The rear castor of a two-wheeled robot must give way by 10 mm so that the driven wheels stay on the carpet. This is the sliding piece that carries it. Heights are from the castor's seat, with the castor fully down. The castor has an M8 × 15 stud and a 15 mm collar, and its ball trails 18 mm from the stud's axis. A fixed guide has an 18 mm bore from 12 to 32 mm, a 15.6 mm spring chamber up to 50 mm, and a 10 mm bore up to its top at 58 mm. The spring, 15 mm outside and 12 mm inside, fills 22 to 50 mm. Above the guide, a 12 mm washer on an M6 screw limits the drop. Expect 300 N upward, and 100 N sideways at the floor, 66 mm below the seat. Five are made a year.

Two diameters do all the work. The 17.9 mm foot slides in the large bore, and its shoulder at 22 mm carries the spring. After 10 mm of travel the same shoulder meets the guide's step at 32 mm, so it is also the stop. Above it a 9.9 mm rod passes through the spring and slides in the small bore. The two guided places span 46 mm, which keeps the castor upright.

The foot's 22 mm also houses the M8 thread: 16 mm of thread, with run-out and drill point, ends at 21.8 mm, before the section narrows. The rod ends flush with the guide's top, where an M6 thread takes the retaining screw.

The side load gives 100 N × 78 mm = 7.8 N m at the guide's mouth. The rod's top end holds against it with 7.8 / 0.046 = 170 N, which bends the rod's root with 6.1 N m, about 64 MPa. The 300 N drives the plunger up to its stop and acts 18 mm off its axis, so there the mouth sees 100 N × 68 mm + 300 N × 18 mm = 12.2 N m. The guide's top then holds the rod with 12.2 / 0.046 = 265 N, 26 mm above the root: 6.9 N m, about 72 MPa. Blackened C45, turned from bar and tapped in both ends, is ample.

The part in FreeCAD (millimetres):

```python
"""Castor plunger."""

import FreeCAD as App
import Part
from FreeCAD import Vector

PITCH = {3: 0.5, 4: 0.7, 5: 0.8, 6: 1, 8: 1.25}
BASE_Z = 124
CASTOR_H = 66
PLUNGER_FOOT = (18, 22)
PLUNGER_D = 10
PLUNGER_TRAVEL = (0, 10)
CASTOR_POST_L = BASE_Z - CASTOR_H
PLUNGER_L = CASTOR_POST_L - PLUNGER_TRAVEL[0]
PLUNGER_TURN = [(0, 0, 0), (PLUNGER_FOOT[0] - 0.1, 0, 0.5), (PLUNGER_FOOT[0] - 0.1, PLUNGER_FOOT[1], 0.3), (PLUNGER_D - 0.1, PLUNGER_FOOT[1], 0), (PLUNGER_D - 0.1, PLUNGER_L, 0.5), (0, PLUNGER_L, 0)]
Z = Vector(0, 0, 1)


def chamfered(section):
    """The (radius, height) corners of a turned section."""
    corner, points = [Vector(d / 2, z, 0) for d, z, _ in section], []
    for k, (_, _, edge) in enumerate(section):
        near = (corner[k - 1], corner[(k + 1) % len(corner)])
        points += [corner[k] + (n - corner[k]).normalize() * edge for n in near] if edge else [corner[k]]
    return [(p.x, p.y) for p in points]


def turned(section):
    points = [Vector(r, 0, z) for r, z in chamfered(section)]
    face = Part.Face(Part.makePolygon(points + points[:1]))
    return face.revolve(Vector(0, 0, 0), Z, 360)


def tapped(m, depth):
    """A blind thread, drilled three pitches deeper."""
    core, deep = round(m - PITCH[m], 1), depth + 3 * PITCH[m]
    steps = [(m, 0), (m, depth), (core, depth), (core, deep), (0, deep + 0.3 * core)]
    return turned([(0, 0, 0), *[(d, -z, 0) for d, z in steps]])


section = PLUNGER_TURN
below = (8, 16)
above = (6, 12)

post = turned(section)
post = post.cut(tapped(*below).rotated(Vector(0, 0, 0), Vector(1, 0, 0), 180))
post = post.cut(tapped(*above).translated(Vector(0, 0, section[-1][1])))

result = post
Part.show(result)
```
